The robot's forearm carries the wrist and both its motors. The datum is the roll axis (x, forward) at the root's face, with z up.

- Root: a shaft of 80 mm with a 50 mm bore stands 3.5 mm proud, with six M6 and a 5 mm dowel on a 66 mm circle. The root's face bears on the 90 mm ring round the shaft, not on the shaft's end, and so clamps the roll bearing. An air tube, an earth wire for an M4 screw and two leads with 8 × 19 mm plugs come through between the screws.
- Wrist: pivots crosswise at x = 416, ±150°. It needs 108 mm between the cheeks and sweeps a 110 mm radius. Two hubs hold it, each with a 34 mm pilot, a 62 mm flange and six M4 on 50 mm. At +y these screws pass through the cheek into the wrist's reducer; at -y they hold in the cheek.
- Two motors, 40 mm square and 110 mm long, each drive the shaft in one hub by a 9 mm belt, one on either side. Belts need tightening and dry, closed rooms.
- Tool lines, 40 mm thick in all, run along the axis.
- At most 200 mm wide.
- Root load: 110 N m bending, 135 N m peak torque.
- Light; 3,000 a year.

A light, hollow shape at 3,000 a year suits A356, gravity die cast with one sand core between the cheeks and hardened to T6.

Each motor needs nearly the full width between the belt rooms' floors, which are 122 mm apart. So the two lie crosswise one behind the other, at x = 99 and 165, and the belts differ in length. Their axes are 47 mm up, which puts them over the tool lines. These run in a channel 96 mm wide, open below, with its roof 22 mm above the axis.

The front is a fork. Its webs are about 7 mm thick and some 100 mm high, so bending stress there is only a few MPa under 110 N m. The peak torque bends the webs opposite ways, with 135 / 0.118 = 1,140 N on each; over 220 mm that makes 250 N m, or about 22 MPa without the rims' help. A356-T6 yields above 150 MPa, so casting sets the wall. Rims stand out to 78 mm on either side, and carry covers on twelve M4 each.

Both hub seats are bored in line. The root wall is 20 mm thick, and 16 mm inside the shaft's recess, with a hole and two slots for the leads. Its screws are driven through the fork before the wrist and the motors go in, as the top one's driver passes through the motors' room.

The model, in build123d:

```python
"""Forearm. x runs forward along the roll axis R from 224 behind the root's face, above the elbow's axis U; z is up.
B is the wrist's pivot, and T the axis on which the tool turns."""

import functools
import math
from collections import namedtuple
from build123d import *

FOREARM = 640  # U axis to B axis, along R
DRAFT = 1.5  # where no other is given; the walls that the die forms here are given 1, and those that the core forms none
STOCK = 3  # on cast faces that are machined
LEAD_IN, RING_LEAD_IN = 0.5, 2.5  # chamfer of seats; depth of the 30 degree one on sealed seats, of which this part has none
PITCH = {3: 0.5, 4: 0.7, 5: 0.8, 6: 1, 8: 1.25, 10: 1.5, 12: 1.75, 20: 2.5}
TAP_DRILL = {3: 2.5, 4: 3.3, 5: 4.2, 6: 5, 8: 6.8, 10: 8.5, 12: 10.2, 20: 17.5}
CLEARANCE = {3: 3.4, 4: 4.5, 5: 5.5, 6: 6.6, 8: 9, 10: 11}
PIN_D, PIN_L = 5, 14  # the dowel that clocks the root on its shaft
MARK_D, MARK_DEPTH = 4, 5  # each axis is at zero when a two-pin gauge enters the reamed holes on both sides of its joint
Bearing = namedtuple("Bearing", "bore od width")
ROLL_BEARING = Bearing(80, 120, 16)
PASSAGE = 50  # free bore through R and T
DRUM_R = 148
ROOT_X, ROOT_PILOT, ROOT_WALL, ROOT_PCD, ROOT_FACE_D = 224, 4, 20, 66, 78
ROLL_LEADS = [(0, 4), (60, 6), (120, 6)]
LEAD_D, LEAD_SLOT = 9, (9.5, 22, 4.5)  # between the root's screws: the air line's hole, and the slots that pass the leads' flat plugs
FORE_HALF, FORE_RIM, FORE_FLOOR, FORK_HALF, FORK_R = 78, 5.5, 61, 54, 57
FORE_SIDE = [(262, -22, 14), (470, -266, -230), (FOREARM, 0, FORK_R), (420, -324, 400), (284, 56, 20), (278, 20, 30)]  # x, z, radius; hollow where negative
FORE_SCREWS = [(272, 62), (357, 69), (432, 69), (510, 63), (600, 54), (688, 14), (668, -42), (587, -41), (511, -32), (439, -29), (345, -29), (257, -24)]
ROOT_R, ROOT_CONE = 72, (322, 50)
CHANNEL_HALF, CHANNEL_ROOF, SLOT_X, SLOT_L, ROOF_WALL = 48, 22, 421, 110, 7
BAY = [(262, 31, 5), (409, 31, 5), (409, 63.5, 5), (300, 60, 8.5)]  # the motors' room
BAY_MOUTH = (36, 72, 48)  # where the leads rise into it: long, wide, top
FORE_TOOLING = [(280, -8), (440, -10), (480, 40), (570, -10)]  # holes through both cheeks that hold the casting on the mill, and are plugged
FORE_EARTH = (281, 12)  # earth screw under the cover at -y
WRIST_MOTOR_Z, BELT_PITCH, PULLEY_TEETH, BELT_TEETH = 47, 5, 20, {"B": 122, "T": 148}
PLATE_HALF, PLATE_DROP, PLATE_SCREW, PLATE_SLOT = 23, 46, (15, 36), 8  # motor plates
HUB_D = 62
HUB_PILOT = 34
HUB_PCD = 50
WAYS = {"+X": (1, 0, 0), "-X": (-1, 0, 0), "+Y": (0, 1, 0), "-Y": (0, -1, 0), "+Z": (0, 0, 1), "-Z": (0, 0, -1)}
UP = (Align.CENTER, Align.CENTER, Align.MIN)
FLIP = Rot(180, 0, 0)


def at(x, y, z, out="+Z"):
    """A place on a face; its z points out of the metal."""
    return Location(Plane((x, y, z), {"+X": (0, 1, 0), "-X": (0, -1, 0)}.get(out, (1, 0, 0)), WAYS[out]))


def polar(r, angle):
    return r * math.cos(math.radians(angle)), r * math.sin(math.radians(angle))


def ring(place, pcd, count, first=0, step=None):
    return [place * Pos(*polar(pcd / 2, first + k * (step or 360 / count))) for k in range(count)]


def lifted(places, by):
    return [p * Pos(0, 0, by) for p in places]


def flipped(places):
    return [p * FLIP for p in places]


Seat = namedtuple("Seat", "place d rise free mouth sealed", defaults=(0, 0, False))
BackFace = namedtuple("BackFace", "place d rise bore")
Flat = namedtuple("Flat", "place length width rise radius", defaults=(0,))
Holes = namedtuple("Holes", "places d depth kind rise fine spare", defaults=("drill", 0, 0, 0))


def pitch_of(holes):
    return holes.fine or PITCH[holes.d]


def drill_size(holes):
    if "tap" in holes.kind:
        return holes.d - holes.fine if holes.fine else TAP_DRILL[holes.d]
    return round(holes.d - 0.2, 1) if "ream" in holes.kind else holes.d


def drilled_depth(holes):
    return holes.depth + ((holes.spare or 3 * pitch_of(holes)) if holes.kind == "tap" else 1.5 * (holes.kind == "ream"))


def lead_in(seat):
    """How wide and how deep a seat's chamfer is."""
    return (RING_LEAD_IN * math.tan(math.radians(30)), RING_LEAD_IN) if seat.sealed else (LEAD_IN, LEAD_IN)


def cutter(feature):
    """What a feature takes away, standing on the origin."""
    if isinstance(feature, Flat):
        with BuildPart() as flat:
            with BuildSketch():
                RectangleRounded(feature.length, feature.width, feature.radius) if feature.radius else Rectangle(feature.length, feature.width)
            extrude(amount=feature.rise)
        return flat.part
    r = feature.d / 2
    if isinstance(feature, BackFace):
        return tube(0, feature.d, 0, feature.rise)
    if isinstance(feature, Seat):
        wide, deep = lead_in(feature)
        lead = [(r, feature.mouth - deep), (r + wide, feature.mouth), (r + wide, feature.rise)] if feature.mouth else [(r, feature.rise)]
        return revolved([(0, 0), (r, 0), *lead, (0, feature.rise)])
    core = drill_size(feature) / 2 if feature.kind in ("tap", "ream") else 0
    tip = [(0, -drilled_depth(feature)), (core, -drilled_depth(feature)), (core, -feature.depth)] if core else [(0, -feature.depth)]
    return revolved([*tip, (r, -feature.depth), (r, feature.rise), (0, feature.rise)])


def machine(features):
    """Cuts seats, flats and holes from the part that is being built."""
    for feature in features:
        tool = cutter(feature)
        add([place * tool for place in (feature.places if isinstance(feature, Holes) else [feature.place])], mode=Mode.SUBTRACT)


def revolved(points):
    """A solid about z from (radius, z) corners."""
    points = [p for k, p in enumerate(points) if p != points[k - 1]]
    with BuildPart() as solid:
        with BuildSketch(Plane.XZ):
            with BuildLine():
                Polyline(*points, close=True)
            make_face()
        revolve(axis=Axis.Z)
    return solid.part


def tube(bore, od, z0, z1):
    return revolved([(bore / 2, z0), (od / 2, z0), (od / 2, z1), (bore / 2, z1)])


def outline(circles, inset=0):
    """A face whose edge runs anticlockwise round (x, y, radius) circles; a negative radius makes a hollow."""
    circles = [(Vector(x, y), r - inset) for x, y, r in circles]
    runs = []
    for (a, ra), (b, rb) in zip(circles, circles[1:] + circles[:1]):
        out = (b - a).normalized().rotate(Axis.Z, -math.degrees(math.acos((ra - rb) / (b - a).length)))
        runs.append((a + out * ra, b + out * rb, out))
    edges = []
    for (start, end, out), (after, _, _) in zip(runs, runs[1:] + runs[:1]):
        edges += [Edge.make_line(start, end), Edge.make_tangent_arc(end, out.rotate(Axis.Z, 90), after)]
    return Face(Wire(edges))


def oblong(x0, x1, y0, y1, r):
    return [(x0 + r, y0 + r, r), (x1 - r, y0 + r, r), (x1 - r, y1 - r, r), (x0 + r, y1 - r, r)]


def drafted(face, front, back=0, edge=0, plane=Plane.XZ, draft=DRAFT):
    """A face on the parting, drawn out with draft along the plane's normal and against it, its far edges rounded."""
    with BuildPart() as block:
        for reach, side in ((front, plane * face), (back, -(plane * face))):
            if reach:
                add(Solid.extrude_taper(side, side.normal_at() * reach, draft))
        if edge:
            ends = block.faces().filter_by(plane).filter_by(lambda f: abs(plane.to_local_coords(f.center()).Z) > 1)
            fillet(ends.edges(), edge)
    return block.part


def ridged(solid, limits, plane=Plane.XZ):
    """A round solid whose flat ends get their draft: limits are from and to, both ways on the parting."""
    return solid & drafted(outline(oblong(*limits, 5)), DRUM_R + 2, DRUM_R + 2, plane=plane, draft=1)


def pin_hole(place, d=PIN_D, depth=PIN_L / 2 + 1, slip=False, kind="ream"):
    """For a dowel: it is pressed into one piece, and slips into the other."""
    return Holes([place], d + 0.02 * slip, depth, kind)


def zero_marks(*places):
    return Holes(list(places), MARK_D, MARK_DEPTH, "jig ream")


SIDES = {"B": "+Y", "T": "-Y"}  # the side on which each wrist axis has its belt
BELT_SPAN = {axis: (teeth - PULLEY_TEETH) * BELT_PITCH / 2 for axis, teeth in BELT_TEETH.items()}
BELT_SLOPE = {axis: math.degrees(math.asin(WRIST_MOTOR_Z / span)) for axis, span in BELT_SPAN.items()}
ROOT = at(ROOT_X, 0, 0, "-X")


def beside(axis, x, z, out):
    """A place on the forearm's side of that axis, so far out from the middle plane."""
    return at(x, WAYS[SIDES[axis]][1] * out, z, SIDES[axis])


def hub_place(axis):
    """On the floor of the belt's room; its x points at the motor."""
    return beside(axis, FOREARM, 0, FORE_FLOOR) * Rot(0, 0, 180 + WAYS[SIDES[axis]][1] * BELT_SLOPE[axis])


def motor_place(axis):
    """On the floor of the belt's room, on the motor's axis; its y points up."""
    return beside(axis, FOREARM - polar(BELT_SPAN[axis], BELT_SLOPE[axis])[0], WRIST_MOTOR_Z, FORE_FLOOR) * Rot(0, 0, 180 * (axis == "B"))


def plate_holes(place):
    return [place * Pos(side * PLATE_SCREW[0], -PLATE_SCREW[1]) for side in (-1, 1)]


def fore_cover_holes(axis):
    return [beside(axis, x, z, FORE_HALF) for x, z in FORE_SCREWS]


def root_holes(place):
    return ring(place, ROOT_PCD, 6, 30)


def lead_holes(place):
    return [place * Rot(0, 0, angle) * Pos(ROOT_PCD / 2, 0) for angle, _ in ROLL_LEADS]


def lead_ways(face, depth, far=False):
    """The air line's hole and the two leads' slots through a wall; far: cut from the wall's other side."""
    air, *leads = flipped(lead_holes(face)) if far else lead_holes(face)
    return [Holes([air], LEAD_D, depth), *[Flat(place, *LEAD_SLOT[:2], depth, LEAD_SLOT[2]) for place in lifted(leads, -depth)]]


def root_pin(place):
    return place * Pos(-ROOT_PCD / 2, 0)


FOREARM_EARTH = beside("T", *FORE_EARTH, FORE_FLOOR)
FOREARM_CUTS = [
    Flat(FOREARM_EARTH * Pos(0, 8), 14, 32, STOCK, 6),
    Holes([FOREARM_EARTH], 4, 10, "tap"),
    Flat(ROOT, 2 * ROOT_R + 6, 2 * ROOT_R + 6, STOCK + 2),
    Seat(ROOT * Pos(0, 0, -ROOT_PILOT), ROLL_BEARING.bore, ROOT_PILOT, PASSAGE - 2, ROOT_PILOT),
    Holes(root_holes(ROOT), CLEARANCE[6], ROOT_WALL + 1),
    *lead_ways(at(ROOT_X, 0, 0, "+X"), ROOT_WALL + 1, far=True),
    pin_hole(root_pin(at(ROOT_X + ROOT_PILOT, 0, 0, "+X")) * FLIP, slip=True),
    BackFace(at(ROOT_X + ROOT_WALL, 0, 0, "+X"), ROOT_FACE_D, 4, PASSAGE),  # under the screws' heads
    Flat(motor_place("B") * Pos(-PLATE_HALF - 2, 0), 18, 2 * PLATE_HALF - 2, STOCK, 4),  # the B motor's plate slides on past the bay's end
    *[feature for axis in SIDES for feature in (
        Flat(beside(axis, 472, 10, FORE_HALF), 456, 140, STOCK),
        Holes(fore_cover_holes(axis), 4, 9, "tap"),
        Seat(hub_place(axis), HUB_D + 4, STOCK),
        Seat(hub_place(axis) * Pos(0, 0, FORK_HALF - FORE_FLOOR - STOCK), HUB_PILOT, FORE_FLOOR - FORK_HALF + STOCK, 0, FORE_FLOOR - FORK_HALF + STOCK),
        Holes(ring(hub_place(axis), HUB_PCD, 6), *((4, 10, "tap through") if axis == "T" else (CLEARANCE[4], 10))),
        Flat(motor_place(axis) * Pos(0, -PLATE_DROP / 2 - 6), 2 * PLATE_HALF + PLATE_SLOT + 12, PLATE_DROP - 6, STOCK, 6),
        Holes(plate_holes(motor_place(axis)), 5, FORE_FLOOR - CHANNEL_HALF, "tap through"),
        Flat(at(FOREARM, WAYS[SIDES[axis]][1] * (FORK_HALF - 10.5), -HUB_D / 2 - 6), HUB_D + 40, 21, HUB_D + 12, 10))],  # inside of the fork
]
FOREARM_DRILLING = [Holes([beside(axis, x, z, FORE_FLOOR + 3) for axis in SIDES for x, z in FORE_TOOLING], CLEARANCE[5], 20)]
DRIVER_HOLE = at(SLOT_X, 0, ROOT_PCD / 2, "+X")  # in line with the root's top screw, and plugged
FOREARM_JIG = [Holes([DRIVER_HOLE], 8, 10), zero_marks(at(ROOT_X + 10, 0, ROOT_R + 0.5), at(FOREARM, FORK_HALF + 5, FORK_R))]


@functools.cache
def forearm_outside():
    reach = FORE_HALF + STOCK - 0.5
    with BuildPart() as arm:
        add(drafted(outline(FORE_SIDE), reach, reach, draft=1))
        root = revolved([(0, ROOT_X - 5), (ROOT_R, ROOT_X - 5), (ROOT_R, ROOT_X + ROOT_WALL), ROOT_CONE[::-1], (0, ROOT_CONE[0])])
        add(ridged(at(0, 0, 0, "+X") * root, (ROOT_X - STOCK - 0.3, FOREARM, -2 * ROOT_R, 2 * ROOT_R)))
        rooms = [drafted(outline(FORE_SIDE, FORE_RIM), 0, reach - FORE_FLOOR - 1.5, 2, Plane.XZ.offset(reach), 1),  # for a belt
                 drafted(outline(BAY, -1.4), 0, reach, 0, Plane.XZ.offset(reach), 1)]  # for the motors
        for room in rooms:
            add([room, room.mirror(Plane.XZ)], mode=Mode.SUBTRACT)
        with Locations(*[at(x, 0, z, "-Y") for x, z in FORE_SCREWS]):  # bosses for the covers' screws
            add(drafted(Face(Wire.make_circle(5.8)), reach, reach, plane=Plane.XY, draft=1))
    return arm.part


@functools.cache
def forearm_room():
    """The open underside, the slot in the roof and the gap of the fork."""
    gap, start, end = FORK_HALF + 1.5, ROOT_X + ROOT_WALL + 1, FOREARM + FORK_R + 20
    with BuildSketch() as plan:
        with BuildLine():
            half = Polyline((start, 0), (start, CHANNEL_HALF - 6), (start + 60, CHANNEL_HALF), (SLOT_X, CHANNEL_HALF), (SLOT_X + 70, gap), (end, gap), (end, 0))
            mirror(half, Plane.XZ)
        make_face()
    with BuildPart() as room:
        extrude(Pos(0, 0, -100) * plan.sketch, amount=200, dir=(0, 0, 1))
        with BuildSketch(Plane.XZ):
            with BuildLine():
                Polyline((start, -100), (end, -100), (end, 50), (SLOT_X + SLOT_L, 67 - ROOF_WALL), (SLOT_X, 76 - ROOF_WALL), (SLOT_X, CHANNEL_ROOF), (start, CHANNEL_ROOF), close=True)
            make_face()
        extrude(amount=FORE_HALF, both=True, mode=Mode.INTERSECT)
        with BuildSketch(Plane.XY.offset(CHANNEL_ROOF + 10)):
            with Locations((SLOT_X + SLOT_L + 1, 0)):
                Ellipse(SLOT_L, gap + 0.5)
                Rectangle(end - SLOT_X - SLOT_L - 1, 2 * gap + 1, align=(Align.MIN, Align.CENTER))
            add(plan.sketch, mode=Mode.INTERSECT)
        extrude(amount=70)
        add(at(0, 0, 0, "+X") * tube(0, PASSAGE, ROOT_X - 30, start + 1))
        with Locations((start, 0, 0)):  # the leads rise here into the motors' room
            Box(*BAY_MOUTH, align=(Align.MIN, Align.CENTER, Align.MIN))
        with Locations(*[beside(axis, FOREARM, 0, FORK_HALF - 2) for axis in SIDES]):  # the pads that the wrist sits between
            Cone(HUB_D / 2 + 1, HUB_D / 2 + 4, 6, align=UP, mode=Mode.SUBTRACT)
    return room.part


with BuildPart() as arm:
    add(forearm_outside())
    add(forearm_room(), mode=Mode.SUBTRACT)
    machine(FOREARM_CUTS + FOREARM_DRILLING + FOREARM_JIG)

result = arm.part
```
